- Silver skin over the upper back of a robot scrubber. Datum: floor under the axle's middle; x left, y rearward, z up, in mm.
- Outer surface: rounded level sections about y −65. Half width and rear: 281 and 246 at z 675, 259 and 226 at z 850, 231 and 202 at z 1025.
- Neighbours: front shell at y −65; a collar's rim on top, its lower edge rising rearward at 18° through z 939 at y 0; 3.5 mm side shells below a curve through (y, z) −120, 500; 40, 660; 200, 775. Between these, within x ±150, a rear shell stands under the same curve; a tail runs down into its cut-out, to z 578.
- Frame: M6 threads in faces at y 156, x ±110, z 909. Two fixed studs at x ±212, y −35 have 10 mm necks from z 899.3 to 903.3.
- Handle feet, 24 wide and 54 high, pass at x ±110, z 953.
- Key switch (z 820) and camera (z 915) need 22.5 mm holes in flats at y 218 and 207.
- Goes on from behind; 3,000 a year.

Everything here points rearward: screws, switch, camera, handle and the way the shell goes on. So the mould opens that way too, and the wells and slots have their draft along y.

At the front, long lugs with slots open forward slide onto the two studs. Then only two screws are needed, at the bottom of wells that reach the frame's faces. The handle's feet pass slots with 0.5 mm of play all round.

The wall is 3.5 mm. Along the side shells the edge steps inward and runs on behind them for about 9 mm, 2 mm thick and with 0.5 mm of play. The seam therefore shows no gap into the machine, and the two skins hold each other in line. Switch and camera sit on sunk flats, 3 mm thick. The plastic enters at the switch's flat, where drilling the hole removes the gate's mark.

PC-ABS is tough and takes the silver paint well. The tail also has a slot of 80 × 16 mm.

The part in FreeCAD (millimetres):

```python
"""Upper rear shell."""

import math
import FreeCAD as App
import Part
from FreeCAD import Vector

SIDES = (1, -1)  # left, right
FAR = 1200  # beyond every piece
CLEAR = 6.6  # clearance hole for M6, ISO 273 medium
X, Y, Z = Vector(1, 0, 0), Vector(0, 1, 0), Vector(0, 0, 1)
TOP_BRACKET_Y = 156
WAIST_Y = -65  # the widest line
BODY = [(150, 308, -417, 277), (325, 305, -408, 271), (500, 297, -393, 261), (675, 281, -371, 246), (850, 259, -341, 226), (1025, 231, -304, 202)]
FULL = (2.27, 2.15)  # how full the front and the rear of a section are; 2 is an ellipse
WALL, SEAM_GAP = 3.5, 1
SHELL_Z = 190  # where the stock starts; this skin ends higher
RIM = App.Placement(Vector(0, -312, 847), App.Rotation(X, 18))  # top of the collar, which rises rearward
RIM_H = 9
ARCH = [(-278, 150), (-225, 330), (-120, 500), (40, 660), (200, 775), (320, 820)]  # y, z: silver above, dark below
WING_LUG = (212, -35, 900)
STUD = (10, 4)  # the neck of a stud under the collar, onto which a wing's lug slides
LAP, LAP_T, LAP_PLAY = 9, 2, 0.5  # the upper rear shell's edge runs on behind the side shells
REAR_SEAM_X = 150
TONGUE = [(98, 578, 55), (108, 735, 50), (148, 792), (148, 900)]  # x, z: the silver shell's tail
VENT = (40, 655, 8, 7)
UPPER_SCREW = (110, 909)
KEY_AT, REAR_CAMERA_AT = Vector(0, 218, 820), Vector(0, 207, 915)  # pads in the upper rear shell
HANDLE_Z = 968
POST_X = 110
PANEL_HOLE = 22.5  # IEC 60947-5-1
FOOT_W, FOOT_T, FOOT_PITCH = 24, 10, 30  # each post's foot lies flat on its bracket, under two screws one over the other
POST_Y = TOP_BRACKET_Y + FOOT_T


def facing(y, wire):
    """An outline (x, z) stood upright at y."""
    return wire.transformed(App.Placement(Vector(0, y, 0), App.Rotation(X, 90)).toMatrix())


def whole(half):
    """A symmetric outline from its left half."""
    return [*half, *((-p[0], *p[1:]) for p in reversed(half) if p[0])]


def outline(corners, radius=0):
    """A flat closed wire through corners (u, v) or (u, v, radius)."""
    points = [Vector(c[0], c[1], 0) for c in corners]
    count = len(points)
    turns = []
    for i, p in enumerate(points):
        r = corners[i][2] if len(corners[i]) > 2 else radius
        if not r:
            turns.append([p])
            continue
        a = (points[i - 1] - p).normalize()
        b = (points[(i + 1) % count] - p).normalize()
        half = a.getAngle(b) / 2
        reach = r / math.tan(half)
        middle = p + (a + b).normalize() * (r / math.sin(half) - r)
        turns.append([p + a * reach, middle, p + b * reach])
    edges = []
    for i, turn in enumerate(turns):
        if len(turn) == 3:
            edges.append(Part.Arc(*turn).toShape())
        edges.append(Part.LineSegment(turn[-1], turns[(i + 1) % count][0]).toShape())
    return Part.Wire(edges)


def oblong(u0, u1, v0, v1, radius=0):
    return outline([(u0, v0), (u1, v0), (u1, v1), (u0, v1)], radius)


def stadium(reach, d):
    """A slot along v whose round ends have their centres so far from the middle."""
    r = d / 2
    a, b = Vector(r, reach, 0), Vector(-r, reach, 0)
    c, e = Vector(-r, -reach, 0), Vector(r, -reach, 0)
    return Part.Wire([
        Part.Arc(a, Vector(0, reach + r, 0), b).toShape(),
        Part.LineSegment(b, c).toShape(),
        Part.Arc(c, Vector(0, -reach - r, 0), e).toShape(),
        Part.LineSegment(e, a).toShape(),
    ])


def prism(z, wire, height):
    return Part.Face(wire.translated(Z * z)).extrude(Z * height)


def block(x0, x1, y0, y1, z0, z1):
    return Part.makeBox(x1 - x0, y1 - y0, z1 - z0, Vector(x0, y0, z0))


def drafted(start, length, d, degrees):
    """A cone that widens rearward from a point."""
    return Part.makeCone(d / 2, d / 2 + length * math.tan(math.radians(degrees)), length, start, Y)


def blend(*wires):
    return Part.makeLoft(list(wires), True, True)


def holes(points, d, reach=13):
    """Holes through the wall at each point."""
    return [Part.makeCylinder(d / 2, 2 * reach, p - Y * reach, Y) for p in points]


def girth(z, half, front, rear, inset=0):
    """A level section of the body. The curve starts at the nose."""
    points = []
    for k in range(12, 36):
        s, c = math.sin(k * math.pi / 12), math.cos(k * math.pi / 12)
        n = FULL[c > 0]
        r = (abs(s) ** n + abs(c) ** n) ** (-1 / n)
        points.append(Vector(-(half - inset) * r * s, WAIST_Y + ((rear - WAIST_Y if c > 0 else WAIST_Y - front) - inset) * r * c, z))
    curve = Part.BSplineCurve()
    curve.interpolate(Points=points, PeriodicFlag=True, Parameters=[float(k) for k in range(25)])
    return Part.Wire([curve.toShape()])


def body(inset=0):
    return Part.makeLoft([girth(*row, inset) for row in BODY], True, False, False, 8)


def over_rim(height):
    """All that lies above the collar's top, moved by height."""
    return block(-500, 500, -300, 800, height, height + 500).transformed(RIM.toMatrix())


def under(curve, grow=0):
    """The area behind and below a curve in the side view."""
    points = [Vector(0, y - 0.7 * grow, z + 0.7 * grow) for y, z in curve]
    spline = Part.BSplineCurve()
    spline.interpolate(points)
    rest = Part.makePolygon([points[-1], Vector(0, points[-1].y, 0), Vector(0, points[0].y, 0), points[0]])
    return Part.Face(Part.Wire([spline.toShape(), *rest.Edges]))


def sideways(face):
    """A side view drawn through the left flank, on a slant that gives its edges draft."""
    way = Vector(1, -0.015, 0.015)
    return face.translated(X * 315 - way * 290).extrude(way * 340)


def under_arch(grow=0):
    left = sideways(under(ARCH, grow))
    return [left, left.mirror(Vector(0, 0, 0), X)]


def lug(x, y, z, reach, seat, web, d):
    """A lug that runs forward from a stud at x, y, with its underside at about z; it is slotted toward the rear, and a web joins it to the flank. This skin turns it half round, so that the slot opens forward."""
    draft, lift = (length * math.tan(math.radians(0.55)) for length in (reach, seat + 6))
    x0, x1 = sorted((x, x + math.copysign(web, x)))
    tip = oblong(x0 - 15, x1 + 15, z + lift, z + 2.5)
    root = oblong(x0 - 18, x1 + 18, z + lift - draft, z + 2.5 + draft)
    slot = outline(whole([(d / 2, -d / 2 - 0.2, 3), (d / 2 + 0.3, 10)])).translated(Vector(x, y, 0))
    return blend(facing(y + 8, tip), facing(y + 8 - reach, root)).cut(prism(z - 5, slot, 10))


def wells(points, length=130):
    """Screw wells whose floors bear at the points."""
    return [drafted(p, length, 20, 1.5) for p in points]


def window(y, shape, depth, draft=1.5):
    """A cutter that widens rearward from y; shape gives the outline, grown by so much."""
    return blend(facing(y, shape(0)), facing(y + depth, shape(depth * math.tan(math.radians(draft)))))


def pane(half_w, z, half_h, radius):
    return lambda g: oblong(-half_w - g, half_w + g, z - half_h - g, z + half_h + g, radius + g)


def tongue(grow=0):
    return window(180, lambda g: outline(whole([(x + grow - g, z - grow + g, *r) for x, z, *r in TONGUE])), 120, 0.7)


def arch_lap():
    """The stock of the joggled edge that lies behind the left side shell."""
    flank = prism(SHELL_Z, outline([(REAR_SEAM_X + 30, WAIST_Y - 10), (400, WAIST_Y - 10), (400, 300), (REAR_SEAM_X, 300)]), FAR)
    return flank.common(sideways(under(ARCH, SEAM_GAP + LAP_T))).cut(body(WALL + LAP_PLAY + LAP_T))


def foot_wells(wall, start, depth):
    """The handle's feet pass the shell in these."""
    shape = lambda g: stadium(FOOT_PITCH / 2, FOOT_W + 2 * (0.5 + wall + g))
    well = window(POST_Y + start, shape, depth, 1)
    return [well.translated(Vector(side * POST_X, 0, HANDLE_Z - FOOT_PITCH / 2)) for side in SIDES]


drilled = True

screws = [Vector(side * UPPER_SCREW[0], TOP_BRACKET_Y, UPPER_SCREW[1]) for side in SIDES]

room = body(WALL)
lap = arch_lap()
room = room.cut([lap, lap.mirror(Vector(0, 0, 0), X)])
room = room.cut([*wells(screws), *foot_wells(2.5, 1, 40), *(drafted(p - Y * 3, 30, 48, 15) for p in (KEY_AT, REAR_CAMERA_AT))])
x, y, z = WING_LUG
room = room.cut([lug(side * x, -y, z, 170, 6, web=40, d=STUD[0] + 0.2).rotated(Vector(0, 0, 0), Z, 180) for side in SIDES])

shell = body().cut(room)
shell = shell.common(block(-400, 400, WAIST_Y + SEAM_GAP / 2, 400, SHELL_Z, FAR))
skin = block(-30, 30, 100, 400, 0, 700).fuse(under_arch(SEAM_GAP)).removeSplitter()
skin = skin.cut(tongue()).cut(body(WALL + LAP_PLAY))
shell = shell.cut([skin, over_rim(-RIM_H - 0.3)])
shell = shell.cut([zone.cut(tongue(3)) for zone in under_arch(-LAP)])
shell = shell.cut([drafted(p, 30, 44, 15) for p in (KEY_AT, REAR_CAMERA_AT)])
shell = shell.cut([drafted(p + Y * 3, 140, 14.5, 1.5) for p in screws])
shell = shell.cut(holes(screws, CLEAR, 4))
shell = shell.cut([*foot_wells(0, 0, 50), window(230, pane(*VENT), 40)])
shell = shell.cut(holes([REAR_CAMERA_AT, KEY_AT] if drilled else [REAR_CAMERA_AT], PANEL_HOLE))

result = shell.removeSplitter()
Part.show(result)
```
